- Leads springs from five tubes into the pockets of a slide below, one to a pocket, and stops the slide's forward stroke.
- Datum: middle of the tube row, on the guide's top face (z = 0).
- Springs: 9.5 long, pass a 3.2 hole; row along y at 5.5 pitch. Tubes are 4.5 outside.
- Guide: 70 wide in y, with a channel 32 wide and 11.9 deep along x. M6 screws run down through it at x = -18, y = ±26; 6 mm dowels stand 9 proud at x = -6, y = ±26.
- Slide: runs on the channel floor, nose 9.6 thick. Behind it a step rises to z = -0.2; the step stands at x = 60 when drawn back and must stop after 48.
- Slide force: 160 N, every 6 s.
- 12 a year.

Springs rub through it and the slide strikes it every cycle, so it is milled from 42CrMo4 and blackened.

The body is 38 x 70 x 16. A tongue 31.6 wide reaches 2.2 mm down into the channel. That leaves 9.7 mm over the channel floor: 0.2 above a spring and 0.1 above the slide's nose, so a second spring can't follow the first.

The rear face lies at x = 12, which stops the step after 48 mm. They meet over 2.0 × 31.6 = 63 mm², so 160 N makes 2.5 MPa.

Each spring hole is 3.2 mm through, opened to 4.5 for the top 10 mm to hold its tube. At 5.5 pitch this leaves 1 mm between tubes.

One dowel enters a reamed hole. The other enters a slot, 2 longer than the dowel, which takes up the scatter of their distance.

The model, in CadQuery:

```python
"""Spring tube block. The brief's datum, the middle of the tube row on the guide's top face, lies here at x = 48, y = 0, z = 74."""

import cadquery as cq

CLEAR = {3: 3.4, 4: 4.5, 5: 5.5, 6: 6.6, 8: 9, 10: 11, 12: 13.5}
DOWEL = 6
LEAD_IN = 0.5
DOWEL_SLOT, SLOT_DEEP = (2, 0.04), {4: 9, 6: 13}  # the slot for the second dowel of a pair: its play along and across, and by dowel its depth in a thick piece
CHAMBER_PITCH, CHAMBER_COUNT, CHAMBER_WAY = 5.5, 5, 3.2  # CHAMBER_WAY: the holes that the parts pass through
SPRING_L = 9.5
TRACK_H = 40
COVER_Z = (TRACK_H, TRACK_H + 22)
SLIDE_STROKE = 50
FEED_TRAVEL = SLIDE_STROKE - 2
FEED_HALF = 35
LOCATOR_SCREWS = [(30, -26), (30, 26)]
LOCATOR_DOWELS = [(42, -26), (42, 26)]
FEED_TOP = 74
FEED_W = 32
FEED_FLOOR, FEED_TUBE, TUBE_BLOCK_X, TUBE_BLOCK_T = COVER_Z[1] + 0.1, 4.5, (22, 60), 16
POCKET_PLAY, TUBE_BLOCK_TONGUE = 0.2, FEED_W - 0.4


def tube_block(part_l):
    """Its tongue reaches down into the guide, to POCKET_PLAY over the part in each pocket."""
    low, top = FEED_FLOOR + part_l + POCKET_PLAY, FEED_TOP + TUBE_BLOCK_T
    length = TUBE_BLOCK_X[1] - TUBE_BLOCK_X[0]
    tongue = cq.Workplane("XY", origin=(TUBE_BLOCK_X[0], 0, low)).box(
        length, TUBE_BLOCK_TONGUE, FEED_TOP - low, centered=(False, True, False)
    )
    body = (
        cq.Workplane("XY", origin=(TUBE_BLOCK_X[0], 0, FEED_TOP))
        .box(length, 2 * FEED_HALF, TUBE_BLOCK_T, centered=(False, True, False))
        .union(tongue)
    )

    # For two dowels that stand in another piece: a reamed hole sets the place, and a slot that points at it the direction.
    hole, slot = LOCATOR_DOWELS
    along, across = (DOWEL + play for play in DOWEL_SLOT)
    body = (
        body.copyWorkplane(cq.Workplane("XY", origin=(0, 0, FEED_TOP)))
        .pushPoints(LOCATOR_SCREWS)
        .circle(CLEAR[6] / 2)
        .cutBlind(TUBE_BLOCK_T)
        .pushPoints([hole])
        .circle(DOWEL / 2)
        .cutBlind(TUBE_BLOCK_T)
        .pushPoints([slot])
        .slot2D(along, across, 90)
        .cutBlind(SLOT_DEEP[DOWEL])
    )
    # the lead-ins of both dowel seats
    mouths = cq.selectors.BoxSelector(
        (hole[0] - DOWEL, hole[1] - DOWEL, FEED_TOP - 0.1),
        (slot[0] + DOWEL, slot[1] + DOWEL, FEED_TOP + 0.1),
        boundingbox=True,
    )
    body = body.edges(mouths).chamfer(LEAD_IN)

    return (
        body.copyWorkplane(cq.Workplane("XY", origin=(FEED_TRAVEL, 0, top)))
        .rarray(1, CHAMBER_PITCH, 1, CHAMBER_COUNT)
        .cboreHole(CHAMBER_WAY, FEED_TUBE, 10)
    )


result = tube_block(SPRING_L)
```
